- Lines a screw joint through a wooden wing rib, so that tightening the screw doesn't crush the wood. It also passes a boom's lift into the rib.
- Datum: the flat shoulder of the boom's post, 22 mm across, on which the piece stands.
- A 9.9 mm post rises from the shoulder to 43 mm.
- A collar, 18 mm outside and 6.4 mm bore, is pressed down at 44 mm by an M6 screw with 4 kN.
- The rib is 25 mm thick plywood and leans 6° to the post; its holes will be made to suit.
- Loads: 460 N upward into the rib. A sideways landing adds 15 N m of bending.
- The boom comes off for transport, so the post slides in and out often.
- 240 needed a year.

Everything here is round and must be true to length, so I turn it from 6061-T6 bar and part it off. It is 44 mm long, from shoulder to collar, and the clamp force runs through metal only.

The bore is 10.1 mm, 0.2 mm over the post, with a 0.8 mm chamfer below to lead it in. The body is 13.9 mm across. At its chamfered top the clamp presses with 4,000 / 50.6 = 79 MPa. In the body, landing adds 15,000 / 190 = 79 MPa to 56 MPa from the clamp: 135 MPa together, about half of yield.

The flange matches the 22 mm shoulder and is 3.5 mm thick. It lies under the wood, so lift presses it upward with 2 MPa and doesn't load the glue.

The model, in OpenSCAD:

```openscad
// Front boom bush. Reaches through the boom rib from the post's shoulder to the collar,
// so that the screw clamps metal on metal. Its flange takes the lift.

$fn = 96;

BOOM_SCREW_Z = [68, 51];
BOOM_COLLAR = [18, 6];
POST_D = 10;
BUSH = [14, 22, 3.5];  // body, flange and its thickness
BUSH_Z = [18, 22.5];   // where the front and the rear post bear on their bushes

// Over the boom's axis: the underside of a bush's flange, and its top.
function bush_ends(k) = [BUSH_Z[k], BOOM_SCREW_Z[k] - BOOM_COLLAR[1]];

// The outside of a bush or stud from its small end at z = 0 down to the back of its flange.
function flanged(d, length, flange, thickness) = [
    [d / 2 - 0.5, 0],
    [d / 2, -0.5],
    [d / 2, -length],
    [flange / 2, -length],
    [flange / 2, -length - thickness]
];

function bush_outline(k) =
    let (ends = bush_ends(k))
    flanged(BUSH[0] - 0.1, ends[1] - ends[0] - BUSH[2], BUSH[1], BUSH[2]);

k = 0;

outline = bush_outline(k);
r = POST_D / 2 + 0.05;
back = outline[len(outline) - 1][1];

rotate_extrude()
    polygon(concat([[r, 0]], outline, [[r + 0.8, back], [r, back + 0.8]]));
```
